- Joins two hip drives of a walking robot: one behind the hip that rolls the right leg sideways, and one that turns it about a vertical axis.
- Datum: the roll axis, which runs fore and aft; x outboard, y back, z up. y = 0 is the vertical axis's plane.
- Roll flange: face at y = 84, looking forward. Six M6 on a 56 circle, 16 mm pilot, one 10 mm pin on a 62 circle, at the top, midway between two screws.
- Yaw flange: face at z = 13, looking up, centred on x = 79, y = 0. Six M5 on 36, 16 mm pilot, one 7 mm pin on 40, at the back, midway between two screws.
- Below the yaw face, a 93 mm housing turns ±45°. Outboard of its axis, a plate corner sweeps back to y = 67, 1.5 mm below that face.
- Load at each step: 0.82 kN up the yaw axis. Peaks: 160 N m about x, 160 N m about y and 90 N m about z.
- Three power leads cross it and need holding.
- 40 a year, indoors.

An arm has to reach forward from the roll flange and lie on top of the yaw flange. I mill both from one block of 7075-T6, from four sides, so that no joint sits at the bend.

The arm is 54 mm wide and 16 thick. Where its lower blend begins, at y = 52, the peak load gives (817 × 52 + 160,000) / (54 × 16² / 6) = 88 MPa. The 0.82 kN bends it again at every step, so the inner half of the root has a 16 mm radius underneath. The outer half can't have it, because the leg's plate sweeps through there. It gets a 6.5 mm radius and stands 3 mm further back. The peak about y also twists the arm, at worst with (817 × 79 + 160,000) / (0.27 × 54 × 16²) = 60 MPa of shear. With the bending, that equals 136 MPa.

Behind the arm the root is 16 mm thick on its inner half. The web over the roll flange is 9 mm. Beside the arm it is 65 mm high, and works hardest of all. The peak about x twists it with (817 × 79.5 + 160,000) / (0.3 × 65 × 9²) = 142 MPa of shear, and the 90 N m about z bends it with 90,000 / (65 × 9² / 6) = 103 MPa. Together they equal 267 MPa. A block this thick yields at about 400 MPa, so the web holds that peak, but with far less to spare than the arm. The 0.82 kN of each step alone gives it 41 MPa of shear, which equals 71 MPa. 7075-T6 stands about 160 MPa through 500 million reversals, so that load doesn't tire the web, but the full peaks can. How many of them it will see isn't known yet, so the first robot has to count them. The M5 heads are sunk 6 mm into the arm. Three M3 threads take clips for the leads.

CAD program (build123d, mm):

```python
"""Right hip bracket. It is drawn as the left one and mirrored at the end, so outboard is -x in the result."""

import math
from dataclasses import dataclass, replace
from functools import cache
from build123d import *

X, Y, Z = Vector(1, 0, 0), Vector(0, 1, 0), Vector(0, 0, 1)
FLAT, COS_30 = Plane.XY, math.cos(math.radians(30))
HIP_Z = 920
HIP_REACH = 79  # roll axis to yaw axis
CLEARANCE_HOLE = {2.5: 2.9, 3: 3.4, 4: 4.5, 5: 5.5, 6: 6.6, 8: 9}  # ISO 273, medium
COUNTERBORE = {2.5: 5.2, 3: 6.2, 4: 7.8, 5: 9.5, 6: 11}
PITCH = {2.5: 0.45, 3: 0.5, 4: 0.7, 5: 0.8, 6: 1, 8: 1.25}
PLAY = 0.05  # goes on the bore for a pilot or a pin
LEAD_IN = 0.4
RELIEF = 0.2  # keeps the second of two faces from bearing


@dataclass(frozen=True)
class Actuator:
    """A cycloidal actuator along z. Its case seats on z = 0, its output looks up, its motor lies below."""

    name: str
    case: float  # outside diameter
    count: int  # screws in the case's circle and in the output's
    case_circle: float
    case_screw: tuple  # thread, length; class 12.9
    case_dowel: tuple  # diameter, length
    out_circle: float
    out_screw: float
    stator: tuple  # bore, outside, stack
    winding: float  # how far the end turns stand out
    main_bearing: tuple  # bore, outside, width
    cam_bearing: tuple  # its caged rollers run on the eccentric and in the disc
    crank_bearing: tuple
    roller_circle: float
    roller: float
    throw: float  # of the eccentrics
    pin_circle: float
    pin: float  # the carrier's pins
    sleeve: float  # turns on each pin, and rolls in the discs' windows
    boss: tuple  # diameter and top of the carrier's pilot for the flange
    mount: float  # thickness of the link's ring
    board: float  # diameter of the driver
    socket_mouth: float  # from the axis to the mouths of the driver's sockets
    terminal: float  # the stator's three phase pins
    motor: tuple  # rated and peak torque
    peak: float  # at the output; the driver's current limit sets it
    speed: float
    pilot: float = 3  # the main bearing stands so far out of the case, and centres it
    pinch: float = RELIEF  # the case stops so far short of the link
    root: float = 0.4  # radius at the foot of the carrier's lip, under the corner of the main bearing
    cap: float = 9  # height of the rear cap
    bay: float = 16  # half the width of its opening for the plugs
    sealed: bool = True  # the main bearing has seals of its own
    variant: str = ""
    own: tuple = ()  # the pieces in which a variant differs

    def piece(self, name):
        return f"{self.variant if name in self.own else self.name} {name}"

    @property
    def rated(self):
        return math.floor(self.motor[0] * LOBES * EFFICIENCY)

    @property
    def matched(self):
        """Its bearing seat is faced to suit bearing, roller ring and link, within 0.01."""
        return self.pinch < RELIEF

    @property
    def lip(self):
        """The shoulders under the main bearing."""
        return self.pilot - 0.5

    @property
    def carrier_top(self):
        return self.pilot - 1

    @property
    def pin_window(self):
        return self.sleeve + 2 * self.throw + WINDOW_PLAY

    @property
    def out(self):
        """The face of the output flange."""
        return self.mount + RUNNING_GAP

    @property
    def gear_top(self):
        return self.pilot - self.main_bearing[2] - self.lip

    @property
    def gear_foot(self):
        return self.gear_top - 2 * self.cam_bearing[2] - 4 * DISC_GAP

    @property
    def stack_top(self):
        return self.gear_foot - BULKHEAD - 0.5 - self.winding

    @property
    def stack_foot(self):
        return self.stack_top - self.stator[2]

    @property
    def housing_foot(self):
        return self.stack_foot - self.winding - 2.5

    @property
    def back(self):
        return self.housing_foot - self.cap

    @property
    def flange(self):
        """Diameter of the shoulders at the main bearing's inner ring."""
        return self.main_bearing[0] + round((self.main_bearing[1] - self.main_bearing[0]) / 4)

    @property
    def window(self):
        """Bore of the lips at the main bearing's outer ring."""
        return self.main_bearing[1] - 4

    @property
    def ring(self):
        """Outside diameter of the link's ring."""
        return self.case + 5

    @property
    def hub_seat(self):
        return self.crank_bearing[0] - 1

    @property
    def crank_collar(self):
        """Between the eccentrics; it centres the shim."""
        return math.ceil(self.cam_bearing[0] + 2 * self.throw) + 0.8

    @property
    def board_circle(self):
        return self.board - 7

    @property
    def winding_circle(self):
        return (self.stator[0] + self.stator[1]) / 2 - 1

    @property
    def phase_pins(self):
        """Where the winding's three pins enter the driver, as the driver sees them."""
        columns = [14 * k - 3.5 if self.board > 60 else 10 * k - 2.8 for k in (-1, 0, 1)]
        return [(x, math.sqrt(self.winding_circle**2 / 4 - x**2)) for x in columns]

    @property
    def probe_pins(self):
        """The thermistor's two pins."""
        x, y = polar(self.winding_circle / 2, PROBE_ANGLE)
        return [(x, y + way * PROBE_PITCH / 2) for way in (-1, 1)]

    @property
    def terminals(self):
        return (self.phase_pins, self.terminal), (self.probe_pins, PROBE_PIN)


ROLLERS = 30
LOBES = ROLLERS - 1  # the ratio
EFFICIENCY = 0.85  # with the gear room a third full of EP grease, NLGI 1
SPIGOT = 16
WINDOW_PLAY = 0.01
BULKHEAD = 3
DISC_GAP = 0.5
RUNNING_GAP = 1.5
OUTLET_X = 24.5
PROBE_PIN, PROBE_PITCH, PROBE_ANGLE = 0.6, 2.5, 157
LARGE = Actuator(
    "Large", case=120, count=6, case_circle=112, case_screw=(4, 35), case_dowel=(4, 32), out_circle=56, out_screw=6,
    stator=(76, 104, 18), winding=4, main_bearing=(80, 96, 8), cam_bearing=(25, 37, 7), crank_bearing=(17, 35, 10),
    roller_circle=92, roller=6, throw=1, pin_circle=62, pin=10, sleeve=13, boss=(42, 7), mount=8.5,
    board=100, socket_mouth=36, terminal=2, motor=(3.4, 9.4), peak=160, speed=540, pinch=0.02, cap=12, bay=33,
)
MEDIUM = Actuator(
    "Medium", case=88, count=6, case_circle=82, case_screw=(3, 30), case_dowel=(3, 28), out_circle=36, out_screw=5,
    stator=(54, 76, 18), winding=3, main_bearing=(50, 66, 8), cam_bearing=(17, 24, 5), crank_bearing=(12, 28, 8),
    roller_circle=66, roller=4, throw=0.75, pin_circle=40, pin=7, sleeve=9, boss=(28, 5.5), mount=6.5,
    board=72, socket_mouth=33, terminal=1.5, motor=(1.8, 5.3), peak=90, speed=600,
)
OUTPUT_PIECES = ("bearing seat", "carrier", "output flange", "main bearing", "collar")
HIP_YAW = replace(MEDIUM, variant="Hip", own=OUTPUT_PIECES, main_bearing=(60, 76, 8), mount=7.5, pinch=0.01)


def polar(radius, degrees):
    return radius * math.cos(math.radians(degrees)), radius * math.sin(math.radians(degrees))


def belt_angle(a, b):
    """The angle at which a belt, laid anticlockwise, leaves one circle (u, v, radius) and meets the next."""
    return math.degrees(math.atan2(b[1] - a[1], b[0] - a[0]) - math.acos((a[2] - b[2]) / math.dist(a[:2], b[:2])))


def seat(at, out, plugs):
    """Where an actuator's case seats: its output looks along out, and its plugs along plugs."""
    return Plane(at, x_dir=Vector(out).cross(Vector(plugs)), z_dir=out)


@dataclass(frozen=True)
class Collar:
    """A cup round an actuator's case, with a pad toward +y that a side plate bolts to."""

    holds: Actuator
    pad_y: float
    half: float
    depth: float
    screw: tuple  # thread, length, and the plate's thickness under the head
    screw_x: float
    rows: tuple
    plugs: tuple  # each way that the actuator's plugs may look

    @property
    def holes(self):
        return [(way * self.screw_x, z) for way in (1, -1) for z in self.rows]


CORNER = 6.5
BLEND = 16  # radius at the root of an arm or a rib that bends at each step or lift
HIP_PLUGS = (0, -1, 0)
HIP_COLLAR = Collar(HIP_YAW, 46.5, 36, 50, (6, 16, 5.5), 29, (4, 18, 32), (HIP_PLUGS,))
HIP_TOP = 13  # the hip yaw flange, above the roll axis
HIP_FLANGE_Y = 84
TAIL_FOOT = HIP_Z - 17
HIP_BRACKET_TOP, HIP_SWING_ROOM = 16, 3  # the arm's thickness, and how far its root stands back for the side plate's corner
THIGH_BLOCK = -50
ANKLE_DRIVE_Y = -12
ANKLE_SEATS = {"upper": seat((29.5, ANKLE_DRIVE_Y, -88), X, (0, -0.5, COS_30)), "lower": seat((-22, ANKLE_DRIVE_Y, -181), -X, (0, -0.5, COS_30))}
KNEE_BOSS = 27
ANKLE_CUPS = [(plane.origin.Y, plane.origin.Z, MEDIUM.ring / 2) for plane in ANKLE_SEATS.values()]
TORSO_HALF, TORSO_PLATE = 64, 6
POWER_BOARD = (150, 72)
LOWER_OUTLETS = ("waist lean", "left hip", "left thigh", "left knee", "right knee", "right thigh", "right hip", "waist yaw")
POWER_OUTLETS = {
    **{name: (18 * (k - 3.5), -POWER_BOARD[1] / 2) for k, name in enumerate(LOWER_OUTLETS)},
    "left arm": (-POWER_BOARD[0] / 2, 6), "right arm": (POWER_BOARD[0] / 2, 6), "neck": (-66, POWER_BOARD[1] / 2),
}
HEAD_DECK_Z = 1596
CLIP_REACH = 9
CLIP_Z = 1156
SHOULDER_CLIP = (16, 63, 3.5)
COLLAR_EAR = (-53, 6)  # on the hip collar's rim, beside the plugs: y of its screw, and its thickness
BAY_LID_CLIPS = [(CLIP_REACH - x, -68) for x in (0, OUTLET_X)]
SHIN_NECK = Vector(0, *polar(1, belt_angle((0, 0, KNEE_BOSS), ANKLE_CUPS[0])))  # square to the front of the shin, under the knee's hub
KNEE_GUIDE = Plane(X * -10 + SHIN_NECK * KNEE_BOSS, x_dir=X, z_dir=SHIN_NECK)
GUIDE_PITCH = 8
CLIPS = {
    "torso": [seat((-POWER_OUTLETS[name][0] - CLIP_REACH, TORSO_HALF + TORSO_PLATE, CLIP_Z), Y, X) for name in LOWER_OUTLETS],
    "nape": [seat((x, TORSO_HALF + TORSO_PLATE, z), Y, way) for x, z, way in ((38, 1423, -Z), (-14, 1412, X))],
    "head": [seat((-CLIP_REACH - 5, 40, HEAD_DECK_Z), -Z, X)],
    "shoulder": [seat(SHOULDER_CLIP, Y, X)],
    "tail": [seat((-CLIP_REACH, 79, TAIL_FOOT), -Z, X)],
    "lid": [seat((*at, 0), Z, -X) for at in BAY_LID_CLIPS],
    "collar": [seat((0, COLLAR_EAR[0], HIP_COLLAR.depth), Z, X)],
    "hip": [
        seat((HIP_REACH - 12, 34, HIP_TOP + HIP_BRACKET_TOP), Z, -X),
        *(seat((HIP_REACH - MEDIUM.flange / 2, y, HIP_TOP + HIP_BRACKET_TOP / 2), -X, Y) for y in (34, 52)),
    ],
    "thigh": [seat((x, THIGH_BLOCK, -222), -Y, -X) for x in (-17, 1)],
    "shin": [seat(KNEE_GUIDE.origin + X * way * (GUIDE_PITCH - CLIP_REACH) + X.cross(SHIN_NECK) * down, SHIN_NECK, X * way) for way, down in ((-1, 18), (1, 30))],
}


def bolt_circle(diameter, count, start=0, centre=(0, 0)):
    return [tuple(c + p for c, p in zip(centre, polar(diameter / 2, start + 360 * k / count))) for k in range(count)]


def out_holes(size, centre=(0, 0)):
    return bolt_circle(size.out_circle, size.count, 45 * (size.count == 4), centre)


def side_plane(x):
    """A plane across x; its sketch axes are y and z."""
    return Plane.YZ.offset(x)


def front_plane(y):
    """A plane across y; its sketch axes are x and z, and it looks forward."""
    return Plane.XZ.offset(-y)


def discs(plane, diameter, places=((0, 0),), bore=0):
    with BuildSketch(plane, mode=Mode.PRIVATE) as sketch:
        with Locations(*places):
            Circle(diameter / 2)
            if bore:
                Circle(bore / 2, mode=Mode.SUBTRACT)
    return sketch.sketch


def outline(plane, points, radius=0):
    """A polygon with its corners rounded."""
    turning = sum(a[0] * b[1] - a[1] * b[0] for a, b in zip(points, [*points[1:], points[0]]))
    with BuildSketch(plane, mode=Mode.PRIVATE) as sketch:
        Polygon(*(points if turning > 0 else reversed(points)), align=None)
        if radius:
            fillet(sketch.vertices(), radius)
    return sketch.sketch


def oblong(plane, u0, u1, v0, v1, radius=0):
    return outline(plane, [(u0, v0), (u1, v0), (u1, v1), (u0, v1)], radius)


def lozenge(plane, *circles):
    """The outline of a belt laid anticlockwise round circles (u, v, radius)."""
    runs = []
    for a, b in zip(circles, circles[1:] + circles[:1]):
        angle = belt_angle(a, b)
        runs.append((angle, *(Vector(c[:2]) + polar(c[2], angle) for c in (a, b))))
    with BuildSketch(plane, mode=Mode.PRIVATE) as sketch:
        with BuildLine():
            for circle, before, run in zip(circles, runs[-1:] + runs, runs):
                middle = Vector(circle[:2]) + polar(circle[2], before[0] + (run[0] - before[0]) % 360 / 2)
                ThreePointArc(before[2], middle, run[1])
                Line(run[1], run[2])
        make_face()
    return sketch.sketch


def round_inside(sketch, radius):
    """Gives each inside corner of the sketch in hand the radius that a cutter leaves."""
    face, corners = sketch.face(), []
    for vertex in sketch.vertices():
        at = Vector(vertex)
        ways = [edge.tangent_at(end) * (1 - 2 * end) for edge in face.edges() for end in (0, 1) if (edge @ end - at).length < 1e-4]
        between = ways[0] + ways[1]
        if between.length > 0.02 and not face.is_inside(at + between.normalized() * 0.1):
            corners.append(vertex)
    if corners:
        fillet(corners, radius)


def merged(plane, radius, *sketches):
    """Sketches drawn on XY, joined with round inside corners and laid on the plane."""
    with BuildSketch(plane, mode=Mode.PRIVATE) as sketch:
        for one in sketches:
            add(one)
        round_inside(sketch, radius)
    return sketch.sketch


def cut(sketch, depth, both=False):
    extrude(sketch, amount=depth, both=both, mode=Mode.SUBTRACT)


def drill(plane, places, diameter, depth):
    cut(discs(plane, diameter, places), depth)


def tap(plane, places, thread, depth):
    """Blind threads, with the tap drill's hole three pitches deeper."""
    drill(plane, places, thread, depth)
    drill(plane, places, thread - PITCH[thread], depth + math.copysign(3 * PITCH[thread], depth))


def lead_in(plane, diameter):
    """Chamfers the mouth of a bore that goes in from the plane."""
    cone = Solid.make_cone(diameter / 2 + LEAD_IN, diameter / 2 - LEAD_IN, 2 * LEAD_IN, plane)
    add(cone, mode=Mode.SUBTRACT)


def carrier_pins(size):
    return bolt_circle(size.pin_circle, size.count, 90)


def out_seat(size, length):
    """Where the heads of the output screws bear, above the flange: their tips end just inside the carrier."""
    return size.gear_top + 1.5 + length - size.out


def flange_mount(plane, size, length, thickness):
    """The pilot bore, the pin's hole and the screw circle for an output flange that lies under the plane."""
    drill(plane, [(0, 0)], SPIGOT + PLAY, thickness)
    lead_in(plane, SPIGOT + PLAY)
    drill(plane, carrier_pins(size)[:1], size.pin + PLAY, thickness)
    drill(plane, out_holes(size), CLEARANCE_HOLE[size.out_screw], thickness)
    if thickness > out_seat(size, length):
        drill(plane.offset(thickness), out_holes(size), COUNTERBORE[size.out_screw], out_seat(size, length) - thickness)


def cover_threads(planes, wall=None):
    """M3 threads for covers: through a wall, or blind."""
    for plane in planes:
        if wall:
            drill(plane, [(0, 0)], 3, -wall)
        else:
            tap(plane, [(0, 0)], 3, -6.5)


HIP_ROLL_FLANGE = Plane((0, HIP_FLANGE_Y, 0), x_dir=X, z_dir=-Y)
HIP_YAW_FLANGE = Plane((HIP_REACH, 0, HIP_TOP), x_dir=X, z_dir=Z)


@cache
def make_left_hip_bracket():
    """Reaches from the roll flange behind the hip over the top of the yaw actuator. The wide blend under its inner half bears the body"""
    web, root, half = out_seat(LARGE, 25), HIP_FLANGE_Y - 16, MEDIUM.flange / 2
    with BuildPart() as part:
        extrude(lozenge(front_plane(HIP_FLANGE_Y), (0, 0, 38), (98, -10, 10), (102, 25, 6)), amount=HIP_FLANGE_Y + half)
        arm = lozenge(FLAT, (HIP_REACH, 0, half), (HIP_REACH, HIP_FLANGE_Y, half))
        plan = merged(FLAT, 7, arm, oblong(FLAT, -40, HIP_REACH + half, HIP_FLANGE_Y - web, HIP_FLANGE_Y + 40))
        extrude(plan, amount=40, both=True, mode=Mode.INTERSECT)
        cut(oblong(side_plane(0), -60, root, HIP_TOP + HIP_BRACKET_TOP, 60, CORNER), 120)
        cut(oblong(side_plane(0), -60, root, -60, HIP_TOP, BLEND), 120)
        cut(oblong(side_plane(HIP_REACH), -60, root + HIP_SWING_ROOM, -60, HIP_TOP, CORNER), 60)
        flange_mount(HIP_ROLL_FLANGE, LARGE, 25, web)
        flange_mount(HIP_YAW_FLANGE, HIP_YAW, 25, HIP_BRACKET_TOP)
        cover_threads(CLIPS["hip"])
    return part.part


part = make_left_hip_bracket()

with BuildPart() as piece:
    add(part.mirror(Plane.YZ))

result = piece.part
```
